This is the removable body of the air valve in a prosthetic leg's suction socket. The wearer unscrews it by hand, often with wet fingers. 2000 a year.

Heights are from the underside of the seat's flange, outward positive.

- Seat: M24 × 1 female thread from -4.2 to 1.3, then a 27.6 mm counterbore to the rim at 2.5. A 24 × 1.5 O-ring lies in it. Nothing may stand below -4.2, where the limb is.
- Button: 12 mm, its top at 10.5 and its underside at 8.6, pressed in by 1.2. Its 3 mm stem carries an 8 mm poppet with its upper face at 0 and a 3 × 1.5 O-ring on top.
- Spring: 9 mm outside, 6.1 mm long under the button, 9 N.
- Duckbill cartridge, 4 × 7 mm, pressed in from the limb side; it lets air out at each step.

Pressing the button must let air in. It holds 0.3 bar and meets sweat daily.

Sweat, a fine thread and a sliding button suit acetal, which doesn't corrode and runs dry. Almost everything is coaxial, so it is turned from bar; vents, flutes and the duckbill's hole are then plunged, and the face's grooves milled in two passes.

The poppet's ring closes on a face at 1.3, which squeezes its 1.5 mm cord to 1.3. Above it a 3.6 mm airway surrounds the stem, and a floor at 2.5 carries the spring in a 9.6 mm well. A ledge at 7.4 stops the button after its 1.2 mm.

The pressed button lies on the ledge and would close the spring well, so two 3 mm vents at 5.6 mm radius lead the air past it. The duckbill's hole is 3.9 mm for a press fit and sits at 8.4 mm radius, with about 1 mm of wall to the poppet's well. It runs on to 6.3 and breaks into one vent, so both airways share an exit.

With vents alone, a thumb could keep the air out: they reach only 14.2 mm across and the pressed button stands just 0.3 mm above the face, so a thumb 20 mm wide can cover both. A groove therefore runs from each vent straight out to the head's edge, 3 mm wide and 1.5 mm deep, which leaves 1.2 mm over the duckbill's hole. The head can stop at any angle when it is screwed in, even with these two under the length of the thumb, so a second pair crosses them and feeds the vents through the 0.3 mm gap round the button.

The 29 mm head covers the O-ring. Twelve flutes, 0.7 mm deep, give wet fingers a grip.

CAD program (build123d, mm):

```python
"""Valve insert."""

from build123d import *

SIDES = (-1, 1)
VALVE_THREAD = 24
VALVE_DEPTH = 4.2
VALVE_RIM = 2.5
VALVE_HEAD_D = 29
VALVE_TOP = 9
BUTTON_D = 12
BUTTON_TRAVEL = 1.2
VALVE_FLOOR, BUTTON_FOOT, SPRING_WELL = 2.5, 8.6, 9.6  # the spring lies between the first two
AIR_WAY = 3.6
POPPET_WELL = 11
POPPET_SEAT = 1.3
VALVE_INSERT = [(POPPET_WELL / 2, -VALVE_DEPTH), (POPPET_WELL / 2, POPPET_SEAT), (AIR_WAY / 2, POPPET_SEAT), (AIR_WAY / 2, VALVE_FLOOR), (SPRING_WELL / 2, VALVE_FLOOR),
                (SPRING_WELL / 2, BUTTON_FOOT - BUTTON_TRAVEL), (BUTTON_D / 2 + 0.3, BUTTON_FOOT - BUTTON_TRAVEL), (BUTTON_D / 2 + 0.3, VALVE_TOP),
                (VALVE_HEAD_D / 2 - 3, VALVE_TOP), (VALVE_HEAD_D / 2, VALVE_TOP - 3, 3), (VALVE_HEAD_D / 2, VALVE_RIM), (VALVE_THREAD / 2 - 0.7, VALVE_RIM),
                (VALVE_THREAD / 2 - 0.7, 1), (VALVE_THREAD / 2, 1), (VALVE_THREAD / 2, 0.7 - VALVE_DEPTH), (VALVE_THREAD / 2 - 0.7, -VALVE_DEPTH)]
VENT_R, VENT_D, VENT_DEPTH = 5.6, 3, 5
AIR_GROOVE_W, AIR_GROOVE_DEPTH = 3, 1.5
DUCKBILL_R = 8.4
DUCKBILL_D = 4
DUCKBILL_TIGHT = 0.1
DUCKBILL_WAY = 10.5
FINGER_FLUTES, FINGER_FLUTE_D, FINGER_FLUTE_DEPTH = 12, 6, 0.7
UP = (Align.CENTER, Align.CENTER, Align.MIN)


def outline(corners, plane=Plane.XZ):
    with BuildSketch(plane) as sketch:
        with BuildLine():
            for a, b in zip(corners, [*corners[1:], corners[0]]):
                RadiusArc(a[:2], b[:2], b[2]) if len(b) > 2 else Line(a[:2], b)
        make_face()
    return sketch.sketch


def drilled(at, along, d, depth):
    add(Solid.make_cylinder(d / 2, depth, Plane(at, z_dir=along)), mode=Mode.SUBTRACT)


with BuildPart() as body:
    revolve(outline(VALVE_INSERT), Axis.Z)
    for side in SIDES:  # vents that pass the pressed button
        drilled((side * VENT_R, 0, VALVE_TOP), (0, 0, -1), VENT_D, VENT_DEPTH)
    with Locations((0, 0, VALVE_TOP - AIR_GROOVE_DEPTH)):  # crossed grooves let air in under a thumb; the first runs over both vents
        for turn in (0, 90):
            Box(VALVE_HEAD_D, AIR_GROOVE_W, AIR_GROOVE_DEPTH, rotation=(0, 0, turn), align=UP, mode=Mode.SUBTRACT)
    drilled((DUCKBILL_R, 0, -VALVE_DEPTH), (0, 0, 1), DUCKBILL_D - DUCKBILL_TIGHT, DUCKBILL_WAY)
    with PolarLocations((VALVE_HEAD_D + FINGER_FLUTE_D) / 2 - FINGER_FLUTE_DEPTH, FINGER_FLUTES):
        Cylinder(FINGER_FLUTE_D / 2, VALVE_TOP, align=UP, mode=Mode.SUBTRACT)

result = body.part
```
